The output shaft of a wiper motor takes torque from a moulded acetal worm wheel to a steel crank. Take the crank's lower face as zero and measure downward.
- Crank: 4.5 mm thick, S355, its hole cut to suit you. It must never work loose. Keep within 1.5 mm above it, as the push rods sweep there.
- O-ring, 12 x 1.8 mm: 5.7 to 7.5.
- Two bushes, 12 mm bore: 7.5 to 19.5 and 28.5 to 40.5.
- Shim, 12 mm bore: 41 to 42.
- Wheel: 42 to 54. It is moulded round your shaft, with a hub 30 mm across, and can be left open underneath.

The torque is 25 N·m in a jam and 42 N·m in a cold one at high voltage. The rods then pull sideways with up to 875 N, 20.5 mm above zero. The top end meets spray. We build 500,000 a year.

Two ends need opposite things: a wide grip in plastic below, and a joint that cannot loosen above. Cold heading makes both from 23MnB4 wire with little waste.

The head is 24 mm across and 7 mm thick, and is knurled. At 42 N·m the plastic round it sees 3,500 N / 528 mm² = 7 MPa of shear. The shank is 11.94 mm, 0.06 mm under the bushes' bore, and is induction-hardened and ground.

The crank sits on a shoulder, on an 8.2 mm square, and the end is riveted over it to a 12 mm head only 0.8 mm high. That end stays soft for riveting, with the shaft propped from below through the open hub. Zinc protects it.

The square is the weakest section: 25 N·m / (0.208 x 8.2³ mm³) = 218 MPa of shear, and about 370 MPa at 42 N·m. Friction at the clamped shoulder takes a share, but the cold jam has to be tested.

The model, in CadQuery:

```python
"""Output shaft. z runs up from the underside of the head; the brief's zero is the shoulder, at z = 51.5.

CRANK_Z and HEAD_Z are heights in the motor. The head's knurl is drawn plain.
"""

from math import pi
import cadquery as cq

RUN_PLAY = 0.06
CRANK_T = 4.5
CRANK_Z = 82
OUTPUT_D = 12
RIVET_H = 0.8
SQUARE, SQUARE_R = 8.2, 0.6  # drives the crank, under the rivet head
HEAD_D = 24
HEAD_H = 7
HEAD_Z = 30.5
HEAD_NECK = 1.5

riveted = True

r, shoulder, neck = (OUTPUT_D - RUN_PLAY) / 2, CRANK_Z - HEAD_Z, HEAD_H + HEAD_NECK
top, spare = shoulder + CRANK_T, RIVET_H * pi * (OUTPUT_D / 2 / SQUARE) ** 2

part = (
    cq.Workplane("XZ")
    .polyline([(0, 0), (HEAD_D / 2, 0), (HEAD_D / 2, HEAD_H), (r + 0.15, HEAD_H), (r + 0.15, neck), (r, neck),
               (r, shoulder - 0.5), (r - 0.15, shoulder), (0, shoulder)])
    .close()
    .revolve(360, (0, 0), (0, 1))
    # the head's rims and the root of its neck
    .edges("%CIRCLE")
    .filter(lambda e: e.Center().z < (HEAD_H + neck) / 2)
    .fillet(0.5)
)

square = (
    cq.Workplane("XY", origin=(0, 0, shoulder))
    .rect(SQUARE, SQUARE)
    .extrude(CRANK_T if riveted else CRANK_T + spare)
    .edges("|Z")
    .fillet(SQUARE_R)
)
part = part.union(square)

if riveted:
    rivet = (
        cq.Workplane("XY", origin=(0, 0, top))
        .circle(OUTPUT_D / 2)
        .extrude(RIVET_H)
        .faces(">Z")
        .edges()
        .fillet(0.5)
    )
    part = part.union(rivet)

result = part
```
